On the nose of a cleaning robot, one cover closes a pocket in the tank, holds two cameras and takes in clean water. 200 a year.

- Datum: the centre of the pocket floor's round end. v runs up the floor, h out from it. The floor's normal points 21° above the horizontal.
- The pocket is a teardrop: radius 103.5 mm below, 119 mm wide at the top, at v 159.5. Its rim is rounded to a radius of 13 mm. The cover continues the tank's domed skin, and reaches 2.5 mm over the rim.
- M5 threads: v −46, 46 mm to each side, at h 0.
- A rubber flap, 132 × 66 mm, lies at v −46, h 53. A soft nozzle pushes through its cross slit, which is 104 mm wide and 40 mm high.
- Water leaves by a hose of 21 mm outside diameter, through a 57 mm pipe in the floor at v −39. None may stay behind.
- The cameras sit in 78 × 38 mm frames. One looks 13° down at the floor, and one above it looks square out of the skin.

The cover needs a smooth face, a funnel, a hose tail and deep screw wells in one piece. Thermoforming can't make the tail or wells, so it is injection moulded in ABS, 3 mm thick. The part is small enough for a modest tool.

The funnel narrows from 54 mm behind the flap to a 10.6 mm outlet. The outlet is set 10 mm lower on the panel than the flap's centre. Because the panel leans back, the funnel's lowest line falls about 7 mm inward, so it drains. The tail below it is 27 mm long, and at v −56 the hose just fits inside the pipe.

Two wells, 14 mm wide at the foot, bring the screws' heads down to the pocket's floor. They open behind the flap, under the ends of its slit, and fall inward: left open, each would hold about 5 ml of water, where none may stay. So once the screws are in, and before the flap is glued on, a 16 mm push-in rubber plug closes each well's 15.7 mm mouth, flush with the flap's seat. To take the cover off, the flap is peeled away and the plugs are pulled out. A hood tilted 34° from the floor's plane aims the lower camera, and a flat seat on the skin takes the upper one. Both have windows. The walls are drafted along h, so the tool opens straight.

The cover's upper end, 208 mm above the wells, hangs about 5 mm clear of the pocket's rim. On the wells alone, a push there would rock the cover and the upper camera with it. So its back has two legs, which stand on the pocket's floor at v 110, 50 mm to each side, and pass the cameras' frames by 3 mm. They are about 55 mm tall: a moulded rib of that height, drafted 1° a side, grows 1.9 mm thicker toward its root and would leave a sink mark in the smooth face. So each leg is a piece of 16 mm ABS tube with a 2 mm wall, its upper end cut to the skin's slope and glued to the back, with its foot level with the wells'.

The part in FreeCAD (millimetres):

```python
"""Nose panel."""

import math
import FreeCAD as App
import Part
from FreeCAD import Vector

JOINT_Z = 663
NOSE_Y = -985
NOSE_LEAN = 8
SPINE = ((950, 17), (410, 58))  # radius and angle, from the nose to the crown
CROWN_R, CROWN_ANGLE = 980, 17.5
COVER_T = 3
CORE_DRAFT = 0.6
NOSE_TILT = 21
NOSE_FLOOR = (-887, 814)
NOSE_R = 106
NOSE_L = 268
NOSE_TOP_W = 124
PORT = (132, 66)
PORT_V = -46
FLAP_W = 53
HOOD_V = 52
BROW_V = 129
HOOD_W, HOOD_TILT, HOOD_TOP = 75, 34, (86, 90, 16)
FUNNEL_D, FILLER_D, FILLER_V, SCREW_WELL = 54, 10.6, -56, 14  # the dock's soft nozzle seats in a funnel, whose floor falls to the filling hose
BEZEL = (78, 38, 8)
LEG_D, LEG_WALL, LEG_X, LEG_V, LEG_TOP = 16, 2, 50, 110, 56  # tubes that carry the upper end; they are drawn up into the skin, to join it
CLEAR = {3: 3.4, 4: 4.5, 5: 5.5, 6: 6.6, 8: 9, 10: 11}
sin = lambda degrees: math.sin(math.radians(degrees))
cos = lambda degrees: math.cos(math.radians(degrees))
tan = lambda degrees: math.tan(math.radians(degrees))
UP = Vector(0, 0, 1)
LEFT = Vector(1, 0, 0)
RIGHT = Vector(-1, 0, 0)


def rounded(centre, length, width, radius):
    """A level wire around a rectangle with round corners."""
    x, y = length / 2 - radius, width / 2 - radius
    corners = []
    for i, j, start in ((1, 1, 0), (-1, 1, 90), (-1, -1, 180), (1, -1, 270)):
        corners.append([centre + Vector(i * x + radius * cos(a), j * y + radius * sin(a), 0)
                        for a in (start, start + 45, start + 90)])
    edges = []
    for k, corner in enumerate(corners):
        edges.append(Part.Arc(*corner).toShape())
        edges.append(Part.makeLine(corner[2], corners[(k + 1) % 4][0]))
    return Part.Wire(edges)


def slot(centre, length, width):
    """A level wire around a slot, by its overall length."""
    r = width / 2
    x = length / 2 - r
    a, b, c, d = [centre + Vector(*p) for p in ((x, -r, 0), (x, r, 0), (-x, r, 0), (-x, -r, 0))]
    return Part.Wire([
        Part.Arc(a, centre + Vector(x + r, 0, 0), b).toShape(),
        Part.makeLine(b, c),
        Part.Arc(c, centre - Vector(x + r, 0, 0), d).toShape(),
        Part.makeLine(d, a),
    ])


def disc(d, centre):
    return Part.Wire([Part.makeCircle(d / 2, centre)])


def flared(foot, d, height, angle=1):
    """A round solid that stands on its foot, and widens upward by its draft."""
    return Part.makeCone(d / 2, d / 2 + height * tan(angle), height, foot)


def pad(outline, depth):
    """Extrudes a level wire upward."""
    return Part.Face(outline).extrude(UP * depth)


# The panel's own frame: its floor is level, and its face looks up
NOSE = App.Placement(Vector(0, *NOSE_FLOOR), App.Rotation(LEFT, 90 - NOSE_TILT))
out = lambda a: Vector(0, sin(a - NOSE_TILT), cos(a - NOSE_TILT))

arcs = []  # centre, radius, lean and angle
lean = NOSE_LEAN
point = NOSE.inverse().multVec(Vector(0, NOSE_Y, JOINT_Z))
for radius, angle in SPINE:
    centre = point - out(lean) * radius
    arcs.append((centre, radius, lean, angle))
    lean += angle
    point = centre + out(lean) * radius


def dome(inset=0):
    """The tank's domed skin around the nose as a solid; inset gives the surface that lies so far inside it."""
    r, depth = CROWN_R - inset, 200
    solids = []
    for centre, radius, lean, angle in arcs:
        place = lambda across, inward: centre + out(lean) * (radius - inward) + Vector(across, 0, 0)
        crown = [place(r * sin(a), CROWN_R - r * cos(a)) for a in (-CROWN_ANGLE, 0, CROWN_ANGLE)]
        x = r * sin(CROWN_ANGLE)
        low_left, low_right = place(x, depth), place(-x, depth)
        section = Part.Wire([
            Part.Arc(*crown).toShape(),
            Part.makeLine(crown[2], low_left),
            Part.makeLine(low_left, low_right),
            Part.makeLine(low_right, crown[0]),
        ])
        solids.append(Part.Face(section).revolve(centre, RIGHT, angle))
    return solids[0].fuse(solids[1])


def teardrop():
    """Outline of the nose panel, about the centre of its round end."""
    top, corner = NOSE_L - NOSE_R, 28
    ear = Vector(NOSE_TOP_W / 2 - corner, top - corner, 0)
    slope = math.degrees(math.atan2(ear.y, ear.x) - math.acos((NOSE_R - corner) / ear.Length))
    ray = lambda a: Vector(cos(a), sin(a), 0)
    cheek, temple, brow = ray(slope) * NOSE_R, ear + ray(slope) * corner, Vector(ear.x, top, 0)
    bend = ear + ray((slope + 90) / 2) * corner
    flip = lambda p: Vector(-p.x, p.y, p.z)
    return Part.Wire([
        Part.makeLine(cheek, temple),
        Part.Arc(temple, bend, brow).toShape(),
        Part.makeLine(brow, flip(brow)),
        Part.Arc(flip(brow), flip(bend), flip(temple)).toShape(),
        Part.makeLine(flip(temple), flip(cheek)),
        Part.Arc(flip(cheek), Vector(0, -NOSE_R, 0), cheek).toShape(),
    ])


def brow_place(inset):
    """The place on the dome above the brow, facing outward."""
    centre, radius = arcs[1][:2]
    r = radius - inset
    a = math.degrees(math.asin((BROW_V - centre.y) / r))
    return App.Placement(centre + Vector(0, sin(a), cos(a)) * r, App.Rotation(LEFT, -a))


NOSE_SCREWS = [Vector(-46, PORT_V, COVER_T), Vector(46, PORT_V, COVER_T)]
HOOD = App.Placement(Vector(0, HOOD_V, HOOD_W), App.Rotation(LEFT, HOOD_TILT))
NOSE_CAMERAS = [HOOD * App.Placement(Vector(0, 0, -COVER_T), App.Rotation()), brow_place(4.4)]


def window(at):
    """A camera's window, as seen along the draw of the cover that it is cut in."""
    width = at.Rotation.multVec(Vector(0, BEZEL[1] - 8, 0)).y
    return rounded(Vector(0, at.Base.y, 30), BEZEL[0] - 8, width, BEZEL[2] - 3)


def hood_body(t):
    """A flat top with walls that fall away at 60 degrees, cut off along the hood's slope."""
    length, width, radius = HOOD_TOP
    height = 60
    top = HOOD_W + 20 - t
    bottom = top - height
    outlines = []
    for z, grow in ((bottom, height * tan(30) - t * tan(30)), (top, -t * tan(30))):
        outlines.append(rounded(Vector(0, HOOD_V - 21, z), length + 2 * grow, width + 2 * grow, radius + grow))
    hood = Part.makeLoft(outlines, True, True)
    above = Part.makeBox(400, 400, 200, Vector(-200, -200, -t)).transformed(HOOD.toMatrix())
    hood = hood.cut(above)
    to_slope = HOOD.inverse()
    rim = [e for e in hood.Edges
           if all(abs(to_slope.multVec(v.Point).z + t) < 1e-4 for v in e.Vertexes)
           and e.CenterOfMass.z > bottom + 0.1]
    return hood.makeFillet(8 - t, rim)


def nose_body(t):
    """What lies under the nose panel's face (t = 0) or back; two screw wells stand on the floor of the tank's pocket, and are plugged under the flap."""
    funnel = Part.makeLoft([
        disc(FILLER_D + 2.2 * t, Vector(0, FILLER_V, COVER_T)),
        disc(FUNNEL_D + 2.2 * t, Vector(0, PORT_V, FLAP_W + 1)),
    ], True, True)
    length, width = PORT[0] + 0.6 + 2 * t, PORT[1] + 0.6 + 2 * t
    foot, height = Vector(0, PORT_V, FLAP_W - t), 20
    grow = 2 * height * tan(1)
    port = Part.makeLoft([
        slot(foot, length, width),
        slot(foot + UP * height, length + grow, width + grow),
    ], True, True)
    wells = [flared(at - UP * t, SCREW_WELL + 2 * t, FLAP_W) for at in NOSE_SCREWS]
    nose = dome(t).common(Part.makeBox(260, 320, 140, Vector(-130, -130, -40)))
    nose = nose.fuse(hood_body(t)).removeSplitter()
    for tool in [funnel, port] + wells:
        nose = nose.cut(tool)
    return nose


brow_seat = pad(rounded(Vector(0, 0, 0), BEZEL[0] + 2, BEZEL[1] + 2, BEZEL[2] + 1), 2)
brow_seat = brow_seat.transformed(NOSE_CAMERAS[1].toMatrix())

legs = []
for x in (-LEG_X, LEG_X):
    foot = Vector(x, LEG_V, 0)
    tube = Part.makeCylinder(LEG_D / 2, LEG_TOP, foot)
    legs.append(tube.cut(Part.makeCylinder(LEG_D / 2 - LEG_WALL, LEG_TOP, foot)))

panel = nose_body(0).cut(nose_body(COVER_T))
panel = panel.common(pad(teardrop(), 110).translated(Vector(0, 0, -1)))
filler = Vector(0, FILLER_V, -24)
panel = panel.fuse(brow_seat).fuse(flared(filler, FILLER_D + 5, 24 + COVER_T))
for at in NOSE_CAMERAS:
    panel = panel.cut(pad(window(at), 80))

# A moulded hole; it widens downward by the core pin's draft
depth = 24 + COVER_T
panel = panel.cut(Part.makeCone(FILLER_D / 2 + depth * tan(CORE_DRAFT), FILLER_D / 2, depth, filler))
for at in NOSE_SCREWS:
    panel = panel.cut(Part.makeCylinder(CLEAR[5] / 2, COVER_T, at - UP * COVER_T))
for leg in legs:
    panel = panel.fuse(leg)  # glued on after moulding

result = panel.removeSplitter()
Part.show(result)
```
